A soft finger needs a rigid holder that also feeds it air at −80 to +120 kPa. The datum is the bottom centre of the flat joint face with the bracket. The finger's rubber root is 17.8 high, 18.6 wide and 18 deep. It starts 2.1 mm up and narrows 2° a side going back. Its open end faces away from the bracket. The lip there is 3 mm thick at its crest, 16 mm deep, and seals at 20 to 25% squeeze; a seat inside, 14.4 mm deep, wants about 0.6 mm of pressing. The finger's neck, 18 mm wide by the bracket and narrowing to 15.9 mm at its back, leaves downward within 11.5 mm of the joint face. The bracket has M3 threads 15 mm apart at 25 mm height, a foot 18.3 mm wide and 8 mm high, and a head overhanging at 30 mm. An M5 elbow with a 7.6 mm gasket and 4 mm of thread enters from behind, 14 mm up. The holder takes 50 N knocks from the side. Make 3,000 a year.

Everything the finger touches can open toward the joint face, so two die halves form the part without slides. I choose A380. Milling would need a 2 mm cutter working almost 20 mm deep.

The room narrows 2° a side with the root. A nozzle 6 mm long stands on its back wall, with a 2 mm gap at the foot that widens to 2.33 mm at the lip's crest, for 22% squeeze. The nozzle ends 13.8 mm deep and so presses the seat by 0.6 mm. The floor is open for the first 12.3 mm to pass the neck; behind that it carries the root's shoulder.

The side walls start at 1.85 mm. A 5 mm lug takes the countersunk screws below the bracket's head, and two ears straddle the foot with 0.25 mm a side. After casting, the two screw holes, which have no draft, are drilled and countersunk, and the boss gets an 8.2 mm spot face and an M5 thread 5 mm deep, so the elbow's gasket seats on machined metal.

CAD program (CadQuery, mm):

```python
"""Housing."""

from math import radians, tan
import cadquery as cq

PORT_Z = 14
LUG_SCREW_Z = 25
LUG_SCREW_PITCH = 15
M3_CLEAR = 3.4
M5 = 5
M5_CORE = 4.2
DRILL_POINT = 140
TAP_CHAMFER = 0.15
HOUSING_W = 22.5
HOUSING_H = 21.5
HOUSING_DEPTH = 23.8
HOUSING_R = 2.8
HOUSING_BACK_R = 2.6
SIDE_DRAFT = 1.5
ROOF_DRAFT = 1
LUG_T = 5
LUG_TOP = 28.9
LUG_R = 3.6
LUG_BLEND_R = 1.2
LUG_EDGE_R = 0.5
RUN_OUT = 0.04  # the blends run out into the flanks and the underside
SINK_D = 6
SINK_RIM = 0.6
EAR_REACH = 4.6
EAR_H = 7.8
EAR_TOP_R = 2.8
EAR_BOTTOM_R = 2.4
EAR_ROOT_H = 1
EAR_ROOT_R = 1.8
EAR_STEP = 0.25  # the seam at the die's parting line
BOSS_D = 10
BOSS_H = 1.5
BOSS_DRAFT = 5
BOSS_BLEND_R = 0.7
BOSS_EDGE_R = 0.2
SEAT_D = 8.2  # spot face for the elbow's gasket; the boss stands round it as a ring
SEAT_DEPTH = 0.3
PORT_THREAD_L = 5  # air port M5 x 0.8, tapped in the housing and sealed on its face
PORT_DRILL_L = 6.2
ROOM_W = 18.8  # the room for the finger's root
ROOM_H = 18
ROOM_FLOOR = 2
ROOM_DEPTH = 19.8
ROOM_R = 5
ROOM_BACK_R = 0.8
ROOM_DRAFT = 2
NECK_GAP_DEPTH = 12.3
NECK_GAP_R = 4
NOZZLE_L = 6  # the nozzle is cast on the room's back wall, round the port
NOZZLE_DRAFT = 3
NOZZLE_WALL = 1.4  # at its end
NOZZLE_END_R = 0.6
NOZZLE_BORE_L = 5.5
NOZZLE_BORE_R = 1.5
GLAND_W = 2  # between the nozzle's foot and the room's walls
ROOM_Z = ROOM_FLOOR + ROOM_H / 2
NOZZLE_END = ROOM_DEPTH - NOZZLE_L
BOSS_TOP = HOUSING_DEPTH + BOSS_H
PORT_SEAT = BOSS_TOP - SEAT_DEPTH


def slope(angle):
    return tan(radians(angle))


def both_sides(half):
    """Corners on the +y side, followed by their mirror images."""
    return half + [(x, -y) for x, y in reversed(half)]


def room_outline(depth, inset=0, radius=None):
    """The section of the room for the finger's root at a depth, less an inset all round."""
    less = depth * slope(ROOM_DRAFT) + inset
    return (
        cq.Sketch()
        .rect(ROOM_W - 2 * less, ROOM_H - 2 * less)
        .vertices()
        .fillet(radius or ROOM_R - less)
    )


BRACKET_TAPS = [(-LUG_SCREW_PITCH / 2, LUG_SCREW_Z), (LUG_SCREW_PITCH / 2, LUG_SCREW_Z)]


def housing_flanks(width, way=1):
    """The drafted width of the casting, from the parting face outward (way = 1) or toward the ears (way = -1)."""
    corners = both_sides([
        (0, width / 2),
        (way * 2 * HOUSING_DEPTH, width / 2 - 2 * HOUSING_DEPTH * slope(SIDE_DRAFT)),
    ])
    return cq.Workplane("XY").polyline(corners).close().extrude(2 * LUG_TOP, both=True)


def housing_skin():
    """The outside of the body, lug and boss: what the die's cover half forms."""
    drop = lambda x: x * slope(ROOF_DRAFT)
    lengthwise = lambda e: abs(e.tangentAt(0.5).x) > 0.9
    side_view = [
        (0, 0),
        (HOUSING_DEPTH, drop(HOUSING_DEPTH)),
        (HOUSING_DEPTH, HOUSING_H - drop(HOUSING_DEPTH)),
        (LUG_T, HOUSING_H - drop(LUG_T)),
        (LUG_T, LUG_TOP - 2 * drop(LUG_T)),
        (0, LUG_TOP),
    ]
    boss = cq.Solid.makeCone(
        BOSS_D / 2 + BOSS_H * slope(BOSS_DRAFT),
        BOSS_D / 2 - BOSS_H * slope(BOSS_DRAFT),
        2 * BOSS_H,
    ).moved(cq.Location(cq.Plane.named("YZ", (HOUSING_DEPTH - BOSS_H, 0, PORT_Z))))
    return (
        cq.Workplane("XZ")
        .polyline(side_view)
        .close()
        .extrude(HOUSING_W, both=True)
        .intersect(housing_flanks(HOUSING_W + 2 * RUN_OUT))
        .edges()
        .filter(lambda e: lengthwise(e) and e.Center().z > LUG_SCREW_Z)
        .fillet(LUG_R)
        .edges()
        .filter(lambda e: lengthwise(e) and e.Center().z < HOUSING_H)
        .fillet(HOUSING_R)
        .faces(">X")
        .edges()
        .fillet(HOUSING_BACK_R)
        .edges(cq.selectors.NearestToPointSelector((LUG_T, 0, LUG_TOP)))
        .fillet(LUG_EDGE_R)
        .edges(cq.selectors.NearestToPointSelector((LUG_T, 0, HOUSING_H)))
        .fillet(LUG_BLEND_R)
        .intersect(housing_flanks(HOUSING_W))
        .union(cq.Workplane(obj=boss))
        .edges()
        .filter(lambda e: e.geomType() == "CIRCLE" and abs(e.radius() - BOSS_D / 2) < 0.01)
        .fillet(BOSS_BLEND_R)
        .faces(">X")
        .edges()
        .fillet(BOSS_EDGE_R)
    )


def housing_room():
    """The room for the finger's root, which ends in a gland round the nozzle, and the gap in the floor for its neck."""
    bore_inset = GLAND_W + NOZZLE_L * slope(NOZZLE_DRAFT) + NOZZLE_WALL
    nozzle = (
        cq.Workplane(cq.Plane((ROOM_DEPTH, 0, ROOM_Z), (0, 1, 0), (-1, 0, 0)))
        .placeSketch(room_outline(ROOM_DEPTH, GLAND_W))
        .extrude(NOZZLE_L, taper=NOZZLE_DRAFT)
        .faces("<X")
        .edges()
        .fillet(NOZZLE_END_R)
    )
    bore = (
        cq.Workplane("YZ", origin=(NOZZLE_END, 0, ROOM_Z))
        .placeSketch(room_outline(ROOM_DEPTH, bore_inset, NOZZLE_BORE_R))
        .extrude(NOZZLE_BORE_L, taper=NOZZLE_DRAFT)
        .faces(">X")
        .edges()
        .fillet(ROOM_BACK_R)
    )
    gap = (
        cq.Workplane("XY", origin=(0, 0, -ROOM_Z))
        .polyline(both_sides([
            (0, ROOM_W / 2),
            (NECK_GAP_DEPTH, ROOM_W / 2 - NECK_GAP_DEPTH * slope(ROOM_DRAFT)),
        ]))
        .close()
        .extrude(2 * ROOM_Z)
        .edges("|Z and >X")
        .fillet(NECK_GAP_R)
    )
    return (
        cq.Workplane("YZ", origin=(0, 0, ROOM_Z))
        .placeSketch(room_outline(0))
        .extrude(ROOM_DEPTH, taper=ROOM_DRAFT)
        .cut(nozzle)
        .faces(">X")
        .edges()
        .fillet(ROOM_BACK_R)
        .union(bore)
        .union(gap)
    )


def housing_ears(skin):
    """Two ears that straddle the bracket's tongue."""
    rise = EAR_REACH * slope(ROOM_DRAFT)
    root = (-EAR_ROOT_H, EAR_H)
    top = (-EAR_REACH, EAR_H - rise)
    bottom = (-EAR_REACH + rise, -RUN_OUT)
    side_view = (
        cq.Workplane("XZ", origin=(0, HOUSING_W, 0))
        .polyline([
            (EAR_REACH, EAR_H + EAR_ROOT_H),
            (0, EAR_H + EAR_ROOT_H),
            root,
            top,
            bottom,
            (EAR_REACH, -RUN_OUT),
        ])
        .close()
        .extrude(2 * HOUSING_W)
    )
    for (x, z), radius in ((root, EAR_ROOT_R), (top, EAR_TOP_R), (bottom, EAR_BOTTOM_R)):
        side_view = side_view.edges(cq.selectors.NearestToPointSelector((x, 0, z))).fillet(radius)
    between = (
        cq.Workplane("XY")
        .polyline(both_sides([(0, ROOM_W / 2), (-2 * EAR_REACH, ROOM_W / 2 + 2 * rise)]))
        .close()
        .extrude(HOUSING_H, both=True)
    )
    return (
        skin.mirror("YZ")  # they carry on the body's sides, drafted the other way
        .intersect(side_view)
        .intersect(housing_flanks(HOUSING_W - 2 * EAR_STEP, -1))
        .cut(between)
    )


skin = housing_skin()

# seat, thread and core drill of the air port, as (x, radius) from the seat
port = (
    cq.Workplane("XZ", origin=(PORT_SEAT, 0, PORT_Z))
    .polyline([
        (BOSS_H, 0),
        (BOSS_H, SEAT_D / 2),
        (0, SEAT_D / 2),
        (0, M5 / 2 + TAP_CHAMFER),
        (-TAP_CHAMFER, M5 / 2),
        (-PORT_THREAD_L, M5 / 2),
        (-PORT_THREAD_L, M5_CORE / 2),
        (-PORT_DRILL_L, M5_CORE / 2),
        (-PORT_DRILL_L - M5_CORE / 2 / slope(DRILL_POINT / 2), 0),
    ])
    .close()
    .revolve(360, (0, 0), (1, 0))
)

sink_plane = cq.Workplane("YZ", origin=(LUG_T - SINK_RIM, 0, 0))

housing = (
    skin.cut(housing_room())
    .union(housing_ears(skin))
    .cut(port)
    .cut(sink_plane.pushPoints(BRACKET_TAPS).circle(SINK_D / 2).extrude(LUG_T))
    .copyWorkplane(cq.Workplane("YZ", origin=(LUG_T - SINK_RIM, 0, 0)))
    .pushPoints(BRACKET_TAPS)
    .cskHole(M3_CLEAR, SINK_D, 90, LUG_T)
)

result = housing
```
